The hub of a robot's arm has a 260 mm opening, through which its main screws are tightened. This cover closes it against hands and falling objects, and lets a 42 mm cable conduit in on the axis. The hub's face is flat, about 330 mm across, with six M6 threads on a 290 mm circle. The conduit passes a standard rubber grommet, made for an 80 mm hole in 3 mm sheet. The cover turns with the arm in a dusty hall and carries no load beyond a knock; it comes off for service. Yearly need: 120.

With no load to carry, the grommet decides the thickness: 3 mm sheet. S235 is stiff enough at that gauge and takes the arm's paint.

The disc is 312 mm across. That leaves 11 mm from each screw's centre to the edge, overlaps the opening by 26 mm all round, and stays inside the hub's face. The 80 mm hole sits in the middle, because the conduit enters on the axis, where the arm's turn only twists it and doesn't swing it round.

Outline, centre hole and six 6.6 mm screw holes are all cut by laser in one pass. The edges are broken afterwards, since the cover is handled at every service.

The part in CadQuery (millimetres):

```python
"""Hub cover."""

from math import cos, radians, sin
import cadquery as cq

CLEAR = {3: 3.4, 4: 4.5, 5: 5.5, 6: 6.6, 8: 9, 10: 11, 12: 13.5, 16: 17.5, 20: 22}
COVER_T = 3
HUB_COVER = {"d": 6, "count": 6, "pcd": 290}  # a bolt circle: screw size, number of screws, pitch circle diameter
HUB_COVER_D = 312
GROMMET_HOLE = 80


def circle_of(bolts):
    """The places of a bolt circle, half a pitch off the x axis."""
    angles = [radians(360 * (k + 0.5) / bolts["count"]) for k in range(bolts["count"])]
    return [(bolts["pcd"] / 2 * cos(a), bolts["pcd"] / 2 * sin(a)) for a in angles]


result = (
    cq.Workplane("XY")
    .circle(HUB_COVER_D / 2)
    .circle(GROMMET_HOLE / 2)
    .pushPoints(circle_of(HUB_COVER))
    .circle(CLEAR[HUB_COVER["d"]] / 2)
    .extrude(COVER_T)
)
```
